A drone's battery travels in a soft zipped case, carried by hand and strapped onto a metal plate. This is the case's lower shell.

- Datum: top of the plate, at the middle of the case; x across, y along.
- The plate has two upright lips, 110 mm wide and 10 mm high, 254 mm apart along y. They stop the case sliding, so it must fit between them closely.
- A strap passes round the case, with its inner faces at x = ±103.
- The pack measures 188 x 228 x 48 mm, with R8 corners in plan, and weighs 3.9 kg. Foam at least 7 mm thick goes round it.
- A zip band is sewn to the shell's rim. The battery leads leave through the band, no lower than z = 20.
- At full thrust, with the drone's tank empty, the pack presses down with about 157 N.
- Sun, dust, splashes, daily handling.
- 400 a year.

The shell has to be soft against the pack, sewable at its rim and stiff enough to keep its shape. Fabric-faced foam sheet does all three, and is formed hot over a simple mould that 400 a year can pay for.

Outside it measures 206 x 252 mm: the strap lies flat on its sides, and 1 mm is left at each lip. With a 2 mm wall the inside is 202 x 248 mm, so the foam round the pack is 7 mm thick at the sides and 10 mm at the ends. At the corners, R22 inside against the pack's R8, it is only 5.9 mm thick, which misses the 7 mm. The outer corners of shell, zip band and lid must go from R24 to R20: that leaves at least 7 mm all round.

The rim is at 17.5 mm. That is 7.5 mm above the lips, so they push on the shell and not on the zip, and below the leads at 20 mm. The shallow depth also lets the sheet form without thinning much.

Corners are R24 in plan as drawn; the zip band can follow R20 too. The bottom edge is R4, small enough to leave a wall for the lips to meet. The 157 N go straight through the flat floor into the plate.

CAD program (CadQuery, mm):

```python
"""Case tray. The brief's datum lies at (0, 13, 331.5) here; the axes run the same way."""

import cadquery as cq

TANK_TOP = 330
SHEET = 1.5
CASE_W = 206
CASE_L = 252
CASE_Y = 13
CASE_CORNER = 24
CASE_WALL = 2
TRAY_TOP = 349
CASE_LOW = TANK_TOP + SHEET
TRAY_EDGE = 4

result = (
    cq.Workplane("XY", origin=(0, CASE_Y, CASE_LOW))
    .box(CASE_W, CASE_L, TRAY_TOP - CASE_LOW, centered=(True, True, False))
    .edges("|Z")
    .fillet(CASE_CORNER)
    .faces("<Z")
    .edges()
    .fillet(TRAY_EDGE)
    .faces(">Z")
    .shell(-CASE_WALL)
)
```
